Design the soft red outside of a 7 g ladybug toy, which also has to carry it and turn its shaking into forward travel on smooth floors. It covers a rigid ABS back, 15.8 mm wide and 6.3 mm high above a joint plane that lies 8.5 mm over the floor; the bare head ends at x 10.6, six spots and a spine line stand through, 0.7 mm proud, and pockets in the back's flanks open downward from x 5 to 8.3 and 9.7 to 26.5, measured from the nose. Below the plane a chassis passes through, 4.3 mm to each side of centre at the motor, 5.4 at x 20 and 6.95 at x 30. The centre of mass is near x 22, a weight turning about the lengthwise axis shakes the body with 0.25 N at 130 Hz, and cats will claw and bite it. Yearly need: 300,000.

Travel needs legs that bend and grip, so I choose TPE of about 70 Shore A and shoot it round the ABS back. It bonds there, and skin, rim, antennae and twelve legs become one piece with nothing to pull out singly.

The skin is 0.7 mm thick and open where the markings stand through. The legs lean rearward, 18 degrees at the root and 32 at the tip, so a downward push drives the body forward. All tips end on the floor plane. Roots run from x 10 to 33, which puts feet well ahead of and behind the centre of mass. The front three pairs carry more and are 1.8 mm thick at the root, the others 1.6 mm; all taper to 1.3 mm.

The front legs stand close to the chassis, under the flank pockets, so I fill those to back their roots. A rim bead, 0.7 mm proud and 0.8 mm at the head, joins the legs and wraps the back's edge.

The part in CadQuery (millimetres):

```python
"""Skin."""

import math
import cadquery as cq

SEAM = 8.5  # seam above the floor
DRAFT = 1
WINGS = (((8, 6.4), (12, 7.5), (16, 8.1), (21, 8.5), (26, 8.6), (31, 8.35), (35, 7.7), (38, 6.5), (40, 4.7), (41, 2.6), (41.3, 0)), 7, 2.2)
HEAD = (((0.8, 0), (1.3, 2.6), (2.6, 4.7), (4.6, 6), (7, 6.45), (9, 6.35), (11, 6.1)), 5.6, 2.5)
SKIN = 0.7
SHELL_WALL = 1
RIM_PROUD, RIM_TOP, RIM_BOTTOM, RIM_EDGE = 0.7, 0.5, -0.8, 0.45
HEAD_RIM_PROUD = 0.8
COLLAR_PROUD, COLLAR_TOP = 0.55, 1.3  # a second, narrower bead round the head
TAIL_BEAD_SHIFT, TAIL_BEAD_IN, TAIL_BEAD_TOP = 0.65, 0.3, 1.1  # a second bead round the tail, which runs out into the flanks
SPOTS = ((15, 5, 1.9, 1.7), (22.6, 5.5, 1.2, 1.15), (32, 4.8, 3.45, 2.35))  # x, y, half length, half width
SPINE = ((9, 0.7), (16, 0.85), (24, 0.8), (31, 0.8), (34, 1), (37, 1.8), (39.6, 2.7))  # x, half width
SPINE_END = 40.1
ROUND_X, ROUND_D, ROUND_BLEND = 22.6, 4.6, 1.2
NECK_X, NECK_R = 10.6, 13  # the wings' front edge
PAD_DRAFT, PAD_LEVEL = 2, 5  # the openings have their sizes at this height
ANTENNA_ROOT = (1.2, 2.8, -0.15)
ANTENNA_L, ANTENNA_RISE, ANTENNA_SPLAY = 4.2, 34, 11
ANTENNA_ROOT_D, ANTENNA_NECK_D, ANTENNA_BALL = 1, 0.7, 1.1
LEG_FIRST, FRONT_PITCH, REAR_PITCH = 10, 5, 4  # the front three reach well ahead of the centre of mass, at x = 22.2
LEG_Y = (5.5, 6.1, 6.45, 7.5, 7.9, 7.4)  # beside the motor box and round the cell bay
LEG_TOE = 12  # the last pair trails inward with the tail
LEG_ROOT_D = (1.8, 1.8, 1.8, 1.6, 1.6, 1.6)  # the front three carry over two thirds of the weight, so they are stouter and the toy stands level
LEG_TIP_D, LEG_TIP_EDGE = 1.3, 0.4
LEG_RAKE, LEG_CURL = 18, 14  # degrees from plumb at the root, and how much more at the tip
SWITCH_X, SWITCH_PLAY = 19.85, 0.15
SWITCH_L = 8.5
SWITCH_W = 3.7
CELL_X = 30.5
WALL = 1
PLAY = 0.1
NOSE_X, NOSE_R = 1.5, 3  # the weight clears the nose's walls by 0.5
BOX_Y = 4.3  # outside of the motor box
WAIST_Y = SWITCH_L / 2 + SWITCH_PLAY + WALL
WAIST_X = SWITCH_X - SWITCH_W / 2 - SWITCH_PLAY - WALL
BULKHEAD_X = SWITCH_X + SWITCH_W / 2 + SWITCH_PLAY  # front of the wall between switch and contacts
BAY_X, BAY_D = CELL_X - PLAY, 11.9  # takes an IEC LR44
TAIL_X, TAIL_R = 35.2, 5.15
CHANNELS = ((5, 8.3), (9.7, 26.5))  # x from and to: the skin fills the shell's flanks here
SEAM_LAND = 0.6  # round cell and tail the shell is hollowed until this much of it lies on the chassis
SHELL_WAIST_X = BULKHEAD_X - 0.6  # the shell widens ahead of the contacts, so that their posts can flex


def sin(angle):
    return math.sin(math.radians(angle))


def cos(angle):
    return math.cos(math.radians(angle))


def tan(angle):
    return math.tan(math.radians(angle))


LEG_X = [LEG_FIRST + min(k, 3) * FRONT_PITCH + max(k - 3, 0) * REAR_PITCH for k in range(len(LEG_Y))]
LEG_ROOTS = [(x, side * y, -side * LEG_TOE * (x == LEG_X[-1]), root_d) for side in (-1, 1) for x, y, root_d in zip(LEG_X, LEG_Y, LEG_ROOT_D)]
TALL = WINGS[1] + 1  # reaches through the back


def flank(form, inset):
    """One side of the back's or the head's outline, drawn in by inset."""
    rows = form[0]
    ways = [
        cq.Vector(0, way) if end[1] == 0 else cq.Vector(b) - cq.Vector(a)
        for way, end, a, b in ((1, rows[0], *rows[:2]), (-1, rows[-1], *rows[-2:]))
    ]
    line = cq.Edge.makeSpline([cq.Vector(p) for p in rows], [way.normalized() for way in ways], scale=False)
    points = [line.positionAt(k / 20) + line.tangentAt(k / 20).cross(cq.Vector(0, 0, inset)) for k in range(21)]
    return cq.Edge.makeSpline(points, [line.tangentAt(0), line.tangentAt(1)], scale=False)


def dome(form, inset):
    """The back or the head above the seam, inset under its outer surface: a loft through arches."""
    rows, high, full = form
    side, rise = flank(form, inset), (high - inset) / (max(y for _, y in rows) - inset)
    arch = []
    for a in range(0, 181, 15):
        size = (abs(cos(a)) ** full + abs(sin(a)) ** full) ** (1 / full)
        arch.append((cos(a) / size, sin(a) / size))
    first, last = (0.25 / side.Length() * (end[1] == 0) for end in (rows[0], rows[-1]))
    sections = []
    for k in range(19):
        at = side.positionAt(first + (1 - first - last) * k / 18)
        sections.append(
            cq.Workplane("YZ", origin=(at.x, 0, 0))
            .spline(
                [(at.y * u, at.y * rise * v) for u, v in arch],
                tangents=[(-sin(DRAFT), 1), (-sin(DRAFT), -1)],
                scale=False,
            )
            .close()
            .val()
        )
    return cq.Workplane(obj=cq.Solid.makeLoft(sections))


def bead(form, proud, bottom, top):
    """A slab with rounded edges that stands proud of the back or the head."""
    side = flank(form, -proud)
    points = [(p.x, p.y) for p in (side.positionAt(k / 20) for k in range(21))]
    points = points if points[0][1] > points[-1][1] else points[::-1]
    return (
        cq.Workplane("XY", origin=(0, 0, bottom))
        .spline(points + [(x, -y) for x, y in points[-2::-1]])
        .close()
        .extrude(top - bottom)
        .edges("not %LINE")
        .fillet(RIM_EDGE)
    )


def head_window():
    """All that lies ahead of the wings."""
    cone = cq.Solid.makeCone(NECK_R + (PAD_LEVEL + 1) * tan(PAD_DRAFT), NECK_R - (TALL - PAD_LEVEL) * tan(PAD_DRAFT), TALL + 1)
    return cq.Workplane(obj=cone).rotate((0, 0, 0), (0, 0, 1), 180).translate((NECK_X - NECK_R, 0, -1))


def markings():
    """Six spots and the spine line, as drafted prisms."""
    levels = [(z, (PAD_LEVEL - z) * tan(PAD_DRAFT)) for z in (-1, TALL)]
    sections = []
    for z, grow in levels:
        right = [(x, -y - grow) for x, y in SPINE]
        left = [(x, y + grow) for x, y in SPINE]
        line = (
            cq.Workplane("XY")
            .spline(right)
            .threePointArc((SPINE_END + grow, 0), left[-1])
            .spline(left[::-1])
            .close()
            .val()
        )
        spine = cq.Sketch().face(line).push([(ROUND_X, 0)]).circle(ROUND_D / 2 + grow).reset().clean()
        sections.append(
            cq.Workplane("XY", origin=(0, 0, z))
            .placeSketch(spine)
            .extrude(1)
            .edges("|Z")
            .filter(lambda e: abs(e.Center().x - ROUND_X) < ROUND_D)
            .fillet(ROUND_BLEND - grow)
            .faces("<Z")
            .wires()
            .val()
        )
    marks = cq.Workplane(obj=cq.Solid.makeLoft(sections))
    for x, y, long, wide in SPOTS:
        for side in (1, -1):
            spot = [
                cq.Workplane("XY", origin=(x, side * y, z)).ellipse(long + grow, wide + grow).val()
                for z, grow in levels
            ]
            marks = marks.union(cq.Workplane(obj=cq.Solid.makeLoft(spot)))
    return marks


def bay_plan(inset):
    """Plan of cell bay and tail at the seam, drawn in by inset."""
    bay, tail = BAY_D / 2 + WALL - inset, TAIL_R - inset
    lean = math.degrees(math.asin((bay - tail) / (TAIL_X - BAY_X)))
    (x0, y0), (x1, y1) = ((x + r * sin(lean), r * cos(lean)) for x, r in ((BAY_X, bay), (TAIL_X, tail)))
    return (
        cq.Workplane("XY")
        .moveTo(x0, -y0)
        .lineTo(x1, -y1)
        .threePointArc((TAIL_X + tail, 0), (x1, y1))
        .lineTo(x0, y0)
        .threePointArc((BAY_X - bay, 0), (x0, -y0))
        .close()
    )


def tub_plans(inset, waist_x=WAIST_X):
    """Plans of motor box and switch waist at the seam, drawn in by inset. Both end inside the cell bay."""
    return [
        cq.Sketch()
        .push([((x + BAY_X) / 2, 0)])
        .rect(BAY_X - x - 2 * inset, 2 * (y - inset))
        .reset()
        .vertices()
        .fillet(r - inset)
        .reset()
        for x, y, r in ((NOSE_X, BOX_Y, NOSE_R), (waist_x, WAIST_Y, WALL))
    ]


def shell_blank():
    """The shell's outside: the head, and the back as it lies under the skin."""
    return dome(HEAD, 0).intersect(head_window()).union(dome(WINGS, SKIN))


def shell_room():
    """All that lies one wall inside the shell."""
    behind = cq.Workplane("YZ", origin=(NECK_X - SHELL_WALL, 0, 0)).rect(2 * NECK_R, 2 * NECK_R).extrude(NECK_R)
    return dome(HEAD, SHELL_WALL).cut(behind).union(dome(WINGS, SKIN + SHELL_WALL))


def channels():
    """The pockets between the shell's lengthwise walls and its flanks."""
    pockets = cq.Workplane("XY")
    for x0, x1 in CHANNELS:
        pockets = pockets.union(
            cq.Workplane("XY", origin=((x0 + x1) / 2, 0, 0)).rect(x1 - x0, 2 * BAY_D).extrude(TALL, taper=DRAFT)
        )
    # the walls widen away from the seam
    grow = TALL * tan(DRAFT)
    for low, high in zip(tub_plans(-PLAY, SHELL_WAIST_X), tub_plans(-PLAY - grow, SHELL_WAIST_X)):
        pockets = pockets.cut(cq.Workplane("XY").placeSketch(low, high.moved(cq.Location((0, 0, TALL)))).loft())
    bay = BAY_D / 2 + WALL + SHELL_WALL - SEAM_LAND
    pockets = pockets.cut(cq.Workplane(obj=cq.Solid.makeCone(bay, bay + grow, TALL, cq.Vector(BAY_X, 0, 0))))
    return pockets.intersect(shell_room())


def leg(root_d):
    """One leg, hanging from its root under the rim and curving toward the tail, with the edge of its tip on the floor."""
    slant = LEG_RAKE + LEG_CURL
    heel = (LEG_TIP_D / 2 - LEG_TIP_EDGE) * sin(slant) + LEG_TIP_EDGE * (1 - cos(slant))
    radius = (SEAM + RIM_BOTTOM - heel) / (sin(slant) - sin(LEG_RAKE))
    sections = []
    for share in (-0.05, 1 / 3, 2 / 3, 1):
        angle = LEG_RAKE + share * LEG_CURL
        at = (radius * (cos(LEG_RAKE) - cos(angle)), 0, RIM_BOTTOM - radius * (sin(angle) - sin(LEG_RAKE)))
        plane = cq.Plane(origin=at, xDir=(0, 1, 0), normal=(sin(angle), 0, -cos(angle)))
        sections.append(cq.Workplane(plane).circle((root_d + share * (LEG_TIP_D - root_d)) / 2).val())
    return cq.Workplane(obj=cq.Solid.makeLoft(sections)).faces("<Z").edges().fillet(LEG_TIP_EDGE)


def antenna():
    """One antenna along z: a tapered stalk and a ball."""
    stalk = cq.Workplane(obj=cq.Solid.makeCone(ANTENNA_ROOT_D / 2, ANTENNA_NECK_D / 2, ANTENNA_L))
    return stalk.union(cq.Workplane("XY", origin=(0, 0, ANTENNA_L)).sphere(ANTENNA_BALL / 2))


def rim():
    """The bead all round, with the antennae and the legs."""
    x, y, z = ANTENNA_ROOT
    edge = (
        bead(WINGS, RIM_PROUD, RIM_BOTTOM, RIM_TOP)
        .union(bead(HEAD, HEAD_RIM_PROUD, RIM_BOTTOM, RIM_TOP))
        .union(bead(HEAD, COLLAR_PROUD, RIM_BOTTOM + PLAY, COLLAR_TOP))
        .union(bead(WINGS, -TAIL_BEAD_IN, RIM_BOTTOM + PLAY, TAIL_BEAD_TOP).translate((TAIL_BEAD_SHIFT, 0, 0)))
    )
    for side in (1, -1):
        way = (-cos(ANTENNA_SPLAY) * cos(ANTENNA_RISE), side * sin(ANTENNA_SPLAY), cos(ANTENNA_SPLAY) * sin(ANTENNA_RISE))
        root = cq.Plane(origin=(x, side * y, z), normal=way)
        edge = edge.union(cq.Workplane(obj=antenna().val().moved(root.location)))
    for x, y, toe, root_d in LEG_ROOTS:
        edge = edge.union(leg(root_d).rotate((0, 0, 0), (0, 0, 1), toe).translate((x, y, 0)))
    opening = bay_plan(-PLAY).extrude(2 * RIM_BOTTOM)  # opening for the chassis
    for plan in tub_plans(-PLAY):
        opening = opening.union(cq.Workplane("XY").placeSketch(plan).extrude(2 * RIM_BOTTOM))
    return edge.cut(opening)


def make_skin():
    return (
        dome(WINGS, 0)
        .cut(head_window())
        .cut(markings())
        .union(rim())
        .cut(shell_blank())
        .union(channels())  # backs the roots of the front legs
    )


result = make_skin()
```
